An oil-filled thruster keeps its pressure through a small compensator on its front end. The compensator needs a cover that shields it, gives the thruster a smooth nose and still lets the sea act on it. Measure forward from the seat face.

1. The thruster's body is 90 mm across. A male M64 x 1.5 thread stands from 4 to 12 mm.
2. The compensator is 56 mm across and reaches from 12 to 40 mm.
3. Its 5 mm level pin, on the axis, ends at 62 mm. The crew must read it, and bleed oil there, with the cover on.
4. The mounting arm wraps the nose, leaving a hollow of 46.5 mm radius about a point 19 mm ahead of the seat. From there back it runs 46.5 mm from the axis, closing to 45.8 mm at the seat.
5. Fourteen a year, for use at 6000 m.

Because the sea fills the cover, depth puts no load on it. Acetal is then strong enough, can't corrode against the aluminium thread, and turns cleanly; fourteen a year are best made on the lathe.

Outside, a 19 mm cylinder runs into a half ball of 45 mm radius, which leaves 1.5 mm to the arm, and 0.8 mm at the seat. The length is 64 mm, so the level pin ends 2 mm below the tip, guarded but visible through an 8 mm hole. The same hole gives access for bleeding and lets the sea in; a 3 mm hole in the flank is a second way.

The bore is 62.4 mm, with 3 mm of water round the compensator. Beyond 40 mm it tapers to 50 mm. A square corner at the bottom would leave only 3 mm of wall under the dome; the taper keeps more than 7. The M64 thread runs 15 mm deep, past the end of its mate.

CAD program (CadQuery, mm):

```python
"""Pod cap."""

import cadquery as cq

POD_D = 90
HEAD_END = 198
DOME_Z = 217
HEAD_THREAD = 64
HEAD_BOSS = 12
CAP_BORE = 62.4
CAP_FLOOR = 50
CAP_ROOM = 47
CAP_VENT = 222
SIGHT_HOLE = 8


def half(*points):
    """The half section of a round piece, from (diameter, z) corners."""
    return cq.Workplane("XZ").polyline([(d / 2, z) for d, z in points]).close()


dome = cq.Workplane("XY", origin=(0, 0, DOME_Z - HEAD_END)).sphere(POD_D / 2, angle1=0)
room = half((0, 0), (CAP_BORE, 0), (CAP_BORE, CAP_ROOM - 7), (CAP_FLOOR, CAP_ROOM), (0, CAP_ROOM)).revolve(
    360, (0, 0, 0), (0, 1, 0)
)
thread = cq.Workplane("XY").circle(HEAD_THREAD / 2).extrude(HEAD_BOSS + 3)
vent_hole = cq.Workplane("YZ", origin=(0, 0, CAP_VENT - HEAD_END)).circle(3 / 2).extrude(POD_D / 2)  # toward the mounting arm
sight_hole = cq.Workplane("XY", origin=(0, 0, DOME_Z - HEAD_END)).circle(SIGHT_HOLE / 2).extrude(POD_D / 2)

cap = (
    cq.Workplane("XY")
    .circle(POD_D / 2)
    .extrude(DOME_Z - HEAD_END)
    .union(dome)
    .cut(room)
    .cut(thread)
    .cut(vent_hole)
    .cut(sight_hole)
)

result = cap
```
